The yoke that carries our suction frame is a welded hollow U, and this is its inner skin. Measure heights from the tilt axis and widths from the swivel axis.

A round hub, 138 mm in diameter, passes down through the yoke's floor, and its shoulder rests on the floor's upper face 87 mm below the axis. The lugs' inner faces are 472 mm to each side and their tops 183 mm up; the skin ends there, level with the tops. Two side plates, 152 mm apart, will be cut to follow your shape. The outer skin's upright walls begin 299 mm out.

Above the floor, a stop block on the mast sweeps a circle of 150 mm radius. Each lug carries 4.4 kN from frame and glass. We build 12 yokes a year. All joints are welded.

Floor, walls and shoulders could be five plates, but then four welds would lie in the corners where the yoke bends. I fold them from one strip of 6.35 mm mild steel, laser-cut with the hub's hole already in it. Four bends with a 13 mm inside radius give the hat shape.

The width is 152 mm, to fit between the side plates. The walls stand 230 mm from the swivel axis. That clears the sweeping stop block by 80 mm and leaves a cavity of over 60 mm to the outer skin, so the upright parts of the yoke are a proper box.

The shoulders run out level with the lugs' tops and end against their inner faces. The hub's hole is 138.4 mm, so the hub drops in with a little play and its shoulder sets the height before welding.

The part in CadQuery (millimetres):

```python
"""Inner strap. y is the height from the tilt axis and x the distance from the swivel axis; z runs across the strip from one edge, so the swivel axis lies at z = 76."""

import cadquery as cq

T6 = 6.35
CUT_PLAY = 0.4
YOKE_FLOOR = -87
YOKE_LOW = -145
YOKE_TOP = 183
YOKE_IN = 230
LUG_X = 472
STRAP_W = 152
HUB_D = 138
YOKE_BEND = 13


def mirrored(half):
    return [(-x, y) for x, y in reversed(half)] + half


YOKE_INSIDE = mirrored([(YOKE_IN, YOKE_FLOOR), (YOKE_IN, YOKE_TOP), (LUG_X, YOKE_TOP)])
YOKE_OUTSIDE = mirrored([(YOKE_IN + T6, YOKE_FLOOR - T6), (YOKE_IN + T6, YOKE_TOP - T6), (LUG_X, YOKE_TOP - T6)])


def at_corners(corners):
    places = [cq.Vector(x, y, STRAP_W / 2) for x, y in mirrored(corners)]
    return lambda edge: any((edge.Center() - place).Length < 0.01 for place in places)


# the folded strip, with sharp corners
strap = cq.Workplane("XY").polyline(YOKE_INSIDE + YOKE_OUTSIDE[::-1]).close().extrude(STRAP_W)

# the hollow and the outer side of each bend
strap = (
    strap.edges("|Z")
    .filter(at_corners([(YOKE_IN, YOKE_FLOOR), (YOKE_IN + T6, YOKE_TOP - T6)]))
    .fillet(YOKE_BEND)
)
strap = (
    strap.edges("|Z")
    .filter(at_corners([(YOKE_IN + T6, YOKE_FLOOR - T6), (YOKE_IN, YOKE_TOP)]))
    .fillet(YOKE_BEND + T6)
)

# the hole for the hub
hub = (
    cq.Workplane("XZ", origin=(0, YOKE_FLOOR, STRAP_W / 2))
    .circle((HUB_D + CUT_PLAY) / 2)
    .extrude(YOKE_FLOOR - YOKE_LOW)
)

result = strap.cut(hub)
```
